Infrared lamps look out of the four sides of a toy quadcopter to detect walls. Each needs a holder that narrows its beam and keeps light from leaking into the body.
- Wall: 2.4 mm thick, with a 4.7 mm round hole. Nothing may stand out beyond its outer face.
- Inside, there is 2.8 mm of room above the hole's axis and 3.0 mm below.
- Lamp: 3 mm round, 5.2 mm long including a flange of 3.8 x 1 mm at its back. It goes in from behind. Once the body is closed, a rib stands 0.5 mm behind it.
- Receiver for the echo: elsewhere in the body, in an infrared-tight black sleeve of its own.
- The holder is fitted from inside, without glue or screws. A child poking it from outside must not find a loose edge.
- Need: 400,000 a year, black to infrared.

Light must not pass the walls, and both fits are presses, so I choose black PP, injection moulded.

The nose is 4.8 mm across, 0.1 tight in the wall's hole, and ends flush with the outer face. Behind it a collar of 5.4 mm stands inside the wall, so the tube cannot be pulled out through the hole. It just fits under the 2.8 mm of headroom. The collar's shoulder sits 0.05 mm short of the wall, which lets the nose come flush. Against a poke from outside the collar does nothing: there the presses hold, and if they slip, the rib stops lamp and tube after 0.5 mm.

The whole tube is 5.2 mm long. Its bore is 2.9 mm behind and grips the 3 mm lamp, whose flange stops against the back. Toward the front it opens to 3.4 mm. The lamp's tip then lies 1 mm inside the mouth, so the rim cuts off light that leaves at a wide angle. The lamp's flange and back stay bare, so some light still leaks into the body there. The tube misses that part of its task; the receiver's own sleeve keeps this light out of the receiver. To stop the leak, the flange and back of each lamp must get a thin coat of black lacquer, infrared-tight and non-conducting, once the lamp sits in its tube. Two pins that meet at the shoulder form the bore, without a slide.

CAD program (FreeCAD, mm):

```python
"""Sensor tube. Narrows the beam of a side lamp; its collar stands just inside the wall. Its back is on z = 0 and its nose points up."""

import FreeCAD as App
import Part
from FreeCAD import Vector

JUNCTION_WALL = 2.4
SENSOR_D = 4.8
PRESS = 0.1  # on the diameter, in the wall's hole and round the lamp
LAMP_D = 3
TUBE_LENGTH, COLLAR_D = 5.2, 5.4
COLLAR_LENGTH = TUBE_LENGTH - JUNCTION_WALL - 0.05


def turned(outline):
    """A solid of revolution about z, from (radius, height) corners."""
    points = [Vector(r, 0, z) for r, z in outline]
    section = Part.Face(Part.makePolygon(points + points[:1]))
    return section.revolve(Vector(0, 0, 0), Vector(0, 0, 1), 360)


grip = (LAMP_D - PRESS) / 2
result = turned([(grip + 0.2, 0), (COLLAR_D / 2, 0), (COLLAR_D / 2, COLLAR_LENGTH), (SENSOR_D / 2, COLLAR_LENGTH), (SENSOR_D / 2, TUBE_LENGTH - 0.15), (SENSOR_D / 2 - 0.1, TUBE_LENGTH),
                 (SENSOR_D / 2 - 0.7, TUBE_LENGTH), (grip, COLLAR_LENGTH), (grip, 0.3)])
Part.show(result)
```
